A ring is needed to close the bearing bore of an air-driven rotary actuator, at each end of its chamber, and to hold the shaft's O-ring. Measure from the chamber's end wall, which the ring must continue flush, since rubber lips sweep across it.

The aluminium housing has a recess 17.8 diameter and 1 deep, then a 15.99 bore with a 0.3 lead-in. A ball bearing starts at 4.0; its outer ring is 16 outside, its shields 11 inside, and its inner ring, 10.6 outside, turns. The shaft land is 10.5 diameter, swings half a turn and shifts slightly under load. The O-ring is 10.5 x 1.5.

Air is 10 bar, 15 at proof, and must not pass round the outside. The bearing's width varies and must not affect the flush face. Quantity: 10,000 a year.

The flush face decides the shape. A collar 1 mm long lands on the recess floor and alone sets the depth; the ring is 3.95 long, so it stays 0.05 short of the bearing.

I turn it from 303 stainless bar, with seat, collar and groove in one chucking. The seat is 16.03 in a 15.99 bore, a 0.04 press, and retaining compound seals it. The lead-in is on the collar's hidden edge; a chamfer at the wall would let air pass under the lips.

The groove is 13.1 diameter and 2 wide. It leaves 1.3 mm for the 1.5 cord, a 13% squeeze. The bore is 10.7, since it closes a little when pressed and must still clear the shaft. A relief 13 diameter and 0.2 deep leaves only a rim facing the bearing, over its fixed outer ring. At 15 bar about 240 N pushes the ring onto its ledge, well within what the aluminium bears.

The part in build123d (millimetres):

```python
"""Backup ring. z = 0 is flush with the chamber's end wall; the collar stops it there, and the far rim keeps the bearing's outer ring in."""

from build123d import *

LEAD_IN = 0.3
BEARING_W = 5
SEAT_D, SEAT_L = 15.99, 9  # 16 M7; the bearing lies between the seat's floor and the back-up ring
BEARING_Z = SEAT_L - BEARING_W
RELIEF_D, RELIEF_L = 13, 0.2  # clears the inner ring
RING_BORE, RING_PRESS, RING_GAP = 10.7, 0.04, 0.05  # back-up ring: clear of the shaft once pressed in, tight in the seat, and short of the bearing
RING_D, RING_L = SEAT_D + RING_PRESS, BEARING_Z - RING_GAP
COLLAR_D, COLLAR_L = 17.8, 1  # the ring's collar lands on a flat ledge, which alone sets it flush with the end wall within 0.06
COLLAR_PRESS, COLLAR_LEAD_IN = 0.02, 0.2  # the lead-in is on the collar, since one at the mouth would let air pass under the lips
GLAND_D, GLAND_W, GLAND_Z = 13.1, 2, 0.7  # squeezes the cord by 13%


def half_section(points, rounds=()):
    """A section to revolve about z, from (r, z) corners; rounds are (r, z, radius)."""
    with BuildSketch(Plane.XZ) as section:
        with BuildLine():
            Polyline(*points, close=True)
        make_face()
        for r, z, radius in rounds:
            fillet(section.vertices().sort_by_distance((r, z, 0))[0], radius)
    return section.sketch


def backup_ring_outside():
    """(r, z) from the rim that faces the bearing, over the press seat, to the collar's edge in the end wall."""
    r, collar = RING_D / 2, (COLLAR_D + COLLAR_PRESS) / 2
    return [(r - LEAD_IN, RING_L), (r, RING_L - LEAD_IN), (r, COLLAR_L), (collar - COLLAR_LEAD_IN, COLLAR_L), (collar, COLLAR_L - COLLAR_LEAD_IN), (collar, 0)]


bore, back = RING_BORE / 2, RING_L - RELIEF_L
section = [(bore + LEAD_IN, 0), *backup_ring_outside()[::-1],
           (RELIEF_D / 2, RING_L), (RELIEF_D / 2, back), (bore, back), (bore, GLAND_Z + GLAND_W), (GLAND_D / 2, GLAND_Z + GLAND_W),
           (GLAND_D / 2, GLAND_Z), (bore, GLAND_Z), (bore, LEAD_IN)]
with BuildPart() as ring:
    revolve(half_section(section), Axis.Z)

result = ring.part
```
